- Outer cover of a wall thermostat. It hides the wall box and locks the front unit to the wall plate.
- Datum: box centre on the wall; z into the room, mm.
- It must hide a 78 circle and stay under 100 square and 20 deep.
- Front unit: 75.4 x 62, corners 3.8, from z 5 to 17. Its back flange can be pressed at z 5, from x ±38.2 to ±40, and at x ±11.8 from y ±31.5 to ±39.
- Plate lugs: y ±30 to ±31 at x ±21.5, with eyes 10 wide whose top edge is at z 3.2. Plate guides, 16 wide, rise to z 12.5 at y ±37 to ±38.
- No rattle; no visible fixing. A decorator removes it with a screwdriver.
- Pull: 50 N, however gripped. Push: 100 N.
- Room air enters near x ±30.5 at the bottom.
- Glossy white, dry rooms, straight-opening mould; 100,000 a year.

Gloss, toughness and integral springs point to flame-retardant PC-ABS from a polished mould. The frame is 86 x 89, with walls near 1.8. It is widest at its rim, so the polished face draws cleanly from the cavity. A scoop across the face leaves a raised band at top and bottom.

Four hooks, 9 wide and 1.3 thick, catch in the lugs' eyes. Their barbs reach 0.8 past the front unit's wall, and the mould forms them through the window. Sloping return faces and 0.25 of remaining bend draw the frame inward, which stops rattle. Gussets tie the hook roots to the outer wall. Ten ribs press the front unit at z 5.

The rim stands 1 off the wall to let air out. Six notches, 3 x 4, let air in and take the screwdriver.

A 50 N pull is 12.5 N a hook if shared evenly. Gripping the bands twists them and weakens the hold, so the pull is unproven and needs testing on first mouldings.

The part in CadQuery (millimetres):

```python
"""Frame."""

from math import radians, tan
import cadquery as cq

DRAFT, RIB_DRAFT = 1, 0.5
PLAY = 0.2  # a side, between mouldings
RIB = 1.0
FRAME_W, FRAME_H, FRAME_WALL, FRAME_RIM = 86, 89, 1.8, 1  # air leaves behind the rim
PILLOW = [(FRAME_RIM, FRAME_W, FRAME_H, 5.5), (3, 85.8, 88.8, 5.5), (5, 85.4, 88.4, 5.5), (9, 84.2, 87, 5.4),
          (12, 82.4, 84.8, 5), (14.2, 79.4, 81.2, 4.4), (15.6, 75.6, 76.6, 3.6), (16.2, 71, 71, 2.5)]
PILLOW_ROOM = [(FRAME_RIM, 82.4, 85.4, 3.7), (2.9, 82.2, 85.2, 3.7), (4.8, 81.8, 84.8, 3.7), (8.6, 80.7, 83.5, 3.7),
               (11.2, 79.2, 81.6, 3.4), (12.9, 76.9, 78.7, 3.1), (13.9, 74.2, 75.2, 2.8), (14.4, 70.4, 70.4, 2.2)]
SCOOP_Z, SCOOP_Y, SCOOP_ANGLE, SCOOP_R, CREST_R = 14, 32, 28, 6, 2
HOOK_X, HOOK_W, HOOK_T, GUSSET_Z = 21.5, 9, 1.3, 10.5
HOOK_BARB, HOOK_PRELOAD, HOOK_RAMP = 0.8, 0.25, 68  # seated, a hook stays bent by its preload
REST_X, REST_PITCH = 38.2, 20  # ribs that press the front unit on to the plate
INLET_W, INLET_H, INLET_PITCH, INLET_COUNT = 3, 4, 4.5, 3  # notches for room air, and for a screwdriver to prise the frame off
SHELL_W = 75.4
SHELL_H = 62
SHELL_R = 3.8
FACE_Z = 17
SHELL_RIM = 5
VENT_X = 30.5
HOOD_W = 24.6
EYE_TOP = 3.2


def lean(height, angle=DRAFT):
    return height * tan(radians(angle))


def rounded_block(w, h, r, z0, z1):
    """A rounded rectangle, w by h, from z0 to z1."""
    return cq.Workplane(origin=(0, 0, z0)).rect(w, h).extrude(z1 - z0).edges("|Z").fillet(r)


def rounded_wire(w, h, r, z):
    """The outline of a rounded rectangle, w by h, at z."""
    outline = cq.Workplane(origin=(0, 0, z)).rect(w, h).val()
    return outline.fillet2D(r, outline.Vertices())


def prism(profile, width, taper=0):
    """A profile of (y, z) points, drawn out to a width along x; with a taper, its sides lean in from the top down."""
    heights = [z for _, z in profile]
    top, bottom = max(heights), min(heights)
    bar = cq.Workplane("YZ", origin=(-width / 2, 0, 0)).polyline(profile).close().extrude(width)
    if taper:
        foot = width / 2 - lean(top - bottom, taper)
        sides = (
            cq.Workplane("XZ", origin=(0, FRAME_H, 0))
            .polyline([(-width / 2, top), (-foot, bottom), (foot, bottom), (width / 2, top)])
            .close()
            .extrude(2 * FRAME_H)
        )
        bar = bar.intersect(sides)
    return bar


def ribs(points, w, h, z0):
    """Ribs, w by h at z0, that widen upward by their draft."""
    spread = 2 * lean(FACE_Z, RIB_DRAFT)
    rib = (
        cq.Workplane(origin=(0, 0, z0))
        .rect(w, h)
        .workplane(offset=FACE_Z)
        .rect(w + spread, h + spread)
        .loft(ruled=True)
        .val()
    )
    return cq.Workplane().pushPoints(points).eachpoint(lambda loc: rib.moved(loc))


def pillow(rows, below=0):
    """The frame's body, lofted through its rows and scooped out between the two bands."""
    floor, run = SCOOP_Z - below, 8
    bank = floor + lean(run, SCOOP_ANGLE)
    foot = SCOOP_Y + lean(below, SCOOP_ANGLE / 2)
    scoop = (
        cq.Workplane("YZ", origin=(-FRAME_W, 0, 0))
        .polyline([(-foot - run, bank), (-foot, floor), (foot, floor), (foot + run, bank)])
        .close()
        .extrude(2 * FRAME_W)
        .edges("|X")
        .edges("<Z")
        .fillet(SCOOP_R + below)
    )
    loft = cq.Solid.makeLoft([rounded_wire(w, h, r, z) for z, w, h, r in rows])
    body = cq.Workplane(obj=loft).cut(scoop)
    if not below:
        # the crest runs round the outside of the scoop
        body = (
            body.edges()
            .filter(lambda e: e.Center().z > SCOOP_Z - 1 and max(abs(e.Center().x), abs(e.Center().y)) > SCOOP_Y + 2)
            .fillet(CREST_R)
        )
    return body


def barb_z(y):
    """Height of a hook's return ramp. It bears on the top of the lug's eye, and draws frame and front unit to the plate."""
    return EYE_TOP + (y - SHELL_H / 2 + HOOK_PRELOAD) / tan(radians(HOOK_RAMP))


window, under = SHELL_H / 2 + PLAY, SCOOP_Z - FRAME_WALL
face, barb = window - lean(under - EYE_TOP, 0.6), SHELL_H / 2 - HOOK_BARB
hook = prism([(window, under), (face, barb_z(face)), (barb, barb_z(barb)), (barb, barb_z(barb) - 0.3), (window, FRAME_RIM),
              (window + HOOK_T - 0.2, FRAME_RIM), (window + HOOK_T, under + 1), (window, under + 1)], HOOK_W, DRAFT)
hooks = hook.translate((HOOK_X, 0, 0)).mirror("YZ", union=True).mirror("XZ", union=True)

# ribs that bear on the front unit's back flange
hood_x, hood_y = (HOOD_W - RIB) / 2, window + 0.3 + 15 / 2
hood_ribs = ribs([(x, y) for x in (-hood_x, hood_x) for y in (-hood_y, hood_y)], RIB, 15, SHELL_RIM)
rest_x = REST_X + 5 / 2
rest_ribs = ribs([(x, y) for x in (-rest_x, rest_x) for y in (-REST_PITCH, 0, REST_PITCH)], 5, RIB, SHELL_RIM)

# two gussets tie each hook's root to the outer wall
gusset_y = window + HOOK_T / 2 + 15 / 2
gussets = ribs(
    [(x + dx, y) for x in (-HOOK_X, HOOK_X) for dx in (-(HOOK_W - 3) / 2, (HOOK_W - 3) / 2) for y in (-gusset_y, gusset_y)],
    RIB, 15, GUSSET_Z,
)
room = pillow(PILLOW_ROOM, FRAME_WALL).cut(hood_ribs).cut(rest_ribs).cut(gussets)

# inlets, below the front unit's air vents
inlets = (
    cq.Workplane(origin=(0, 0, FRAME_RIM))
    .pushPoints([(x + (i - (INLET_COUNT - 1) / 2) * INLET_PITCH, -FRAME_H / 2)
                 for x in (-VENT_X, VENT_X) for i in range(INLET_COUNT)])
    .rect(INLET_W, 4 * FRAME_WALL)
    .extrude(INLET_H, taper=DRAFT)
)

frame = (
    pillow(PILLOW)
    .cut(room)
    .cut(rounded_block(SHELL_W + 2 * PLAY, 2 * window, SHELL_R + PLAY, under - 2, FACE_Z))
    .union(hooks)
    .cut(inlets)
)

result = frame
```
